You are designing the fixed upright of a two-stage fork mast, one each side, 240 a year. Heights are from its foot.

- The moving mast carries rollers 89.6 mm in diameter and 28 wide, which run inside this part and press forward and backward. Two per side stand 405 apart.
- The lower roller goes down to 45, and the upper one up to 1,950.
- Each presses with up to 17 kN.
- The moving mast's side plate is 60 mm inside this part's outer face. The rollers occupy 5 to 33 mm from that plate. A bronze plug beside each roller needs a flat track at 40.
- Crossties are welded on at 930 and 1,630.
- A set screw lies behind this part at height 80, on its centreline. A 5 mm hexagon key must reach it.

The tracks run greased, indoors. Nothing may rise above 2,000.

Rollers that press both ways and a plug that presses sideways call for a channel. I saw it from mast section in S355: 130 deep, 55 over the flanges, 20 thick. The flanges stand 90 apart and give the rollers 0.4 mm of play. They end 5 mm short of the moving mast, so they cover the full roller width, and the web's inner face is the plug's track.

The roller pair bends the rail with 17 kN x 0.405 = 6.9 kN m. The section's modulus is 122,000 mm³, so that is 57 MPa.

The contact is harder worked: about 705 MPa under a roller, where S355 first yields near 600. The track will bed in, and its wear must be tested.

A length of 1,975 leaves 25 mm above the upper roller's centre at full lift. The one hole, 11 mm, lets the key through.

The model, in OpenSCAD:

```openscad
// Outer rail.

$fn = 96;

STAGE_UP = 15;
PLATE = 20;
GROUND = 70;
LEG_H = 160;
LEG_Z = GROUND + LEG_H / 2;
RAIL_D = 130;
RAIL_FLANGE = 55;
MAST_TOP = 2060;
OUTER_TOP = MAST_TOP - STAGE_UP;
CLEARANCE = 11;  // M10 plug screw
eps = 0.01;

module channel(width, flange, wall) {
    difference() {
        translate([-width / 2, 0])
            square([width, flange]);
        translate([-width / 2 + wall, wall])
            square([width - 2 * wall, flange - wall + eps]);
    }
}

difference() {
    linear_extrude(OUTER_TOP - GROUND)
        channel(RAIL_D, RAIL_FLANGE, PLATE);

    // the key reaches the set screw behind the web here
    translate([0, -eps, LEG_Z - GROUND])
        rotate([-90, 0, 0])
            cylinder(d = CLEARANCE, h = PLATE + 2 * eps);
}
```
